To set the vertical play of a subsea arm's slew column, a spacer goes between the column's foot and the retainer plate bolted beneath it, one per arm and 12 arms a year. The foot ends nominally 1.6 mm above the lower face of the surrounding bronze bush, which has a 100 mm bore, and the retainer must run 0.3 mm below that face, whatever the welded parts around it add up to. A 49.8 mm spigot on the retainer and four M10 screws on an 80 mm circle pass through the spacer; it turns with the column, in grease and sea water.

The nominal thickness is 1.6 + 0.3 = 1.9 mm, but welded and machined heights add up differently on every arm. It is therefore a separate flat piece, ground to thickness at assembly, which is cheaper than holding the column and its housing to a tenth.

Laser-cut 316 sheet suits this, but not at its stock thickness. The gauges near 1.9 mm are 1.5, 2 and 2.5 mm: on a nominal arm 2 mm would leave 0.4 mm of play, and 1.5 mm would clamp the retainer against the bush. So each ring is cut from 3 mm sheet and ground flat and parallel to the foot's measured height above the bush's lower face, plus 0.3 mm. It won't rust away and loosen the joint.

The outside is 98 mm, which stays 1 mm clear of the bush all round. The 50.5 mm bore drops over the spigot, and four 11 mm holes pass the screws.

A full ring, not four washers, spreads the clamp. Even 25 kN from each screw puts only about 20 MPa on it, so the setting doesn't creep.

CAD program (build123d, mm):

```python
"""End shim."""

import math
from functools import cache
from types import SimpleNamespace
from build123d import *

LOW_JOURNAL = 100
SHIM_T = 1.9
COLUMN_BORE = 50
RETAINER_SCREWS = (80, 4)
CLEARANCE = {3: 3.4, 4: 4.5, 5: 5.5, 6: 6.6, 8: 9, 10: 11, 12: 13.5, 16: 17.5}


def polar(radius, angle, z=0):
    return (radius * math.cos(math.radians(angle)), radius * math.sin(math.radians(angle)), z)


def circle_of(pattern, z, centre=(0, 0)):
    """Points of a bolt circle (diameter, count, first angle)."""
    diameter, count, first = (*pattern, 0)[:3]
    return [tuple(Vector(polar(diameter / 2, first + 360 * k / count, z)) + Vector(centre)) for k in range(count)]


def disc(diameter, bore=0, plane=Plane.XY):
    with BuildSketch(plane) as shape:
        Circle(diameter / 2)
        if bore:
            Circle(bore / 2, mode=Mode.SUBTRACT)
    return shape.sketch


class Features(SimpleNamespace):
    def __deepcopy__(self, memo):
        return self


def done(part):
    shape = part.part
    shape.features = Features(round=getattr(part, "round", None), holes=getattr(part, "holes", []), undrilled=getattr(part, "undrilled", shape))
    return shape


@cache
def make_end_shim():
    """Under the column's foot; its thickness, here nominal, is ground on assembly to leave the end float."""
    with BuildPart() as part:
        extrude(disc(LOW_JOURNAL - 2, COLUMN_BORE + 0.5), SHIM_T)
        with Locations(circle_of(RETAINER_SCREWS, SHIM_T)):
            Hole(CLEARANCE[10] / 2)
    return done(part)


result = make_end_shim()
```
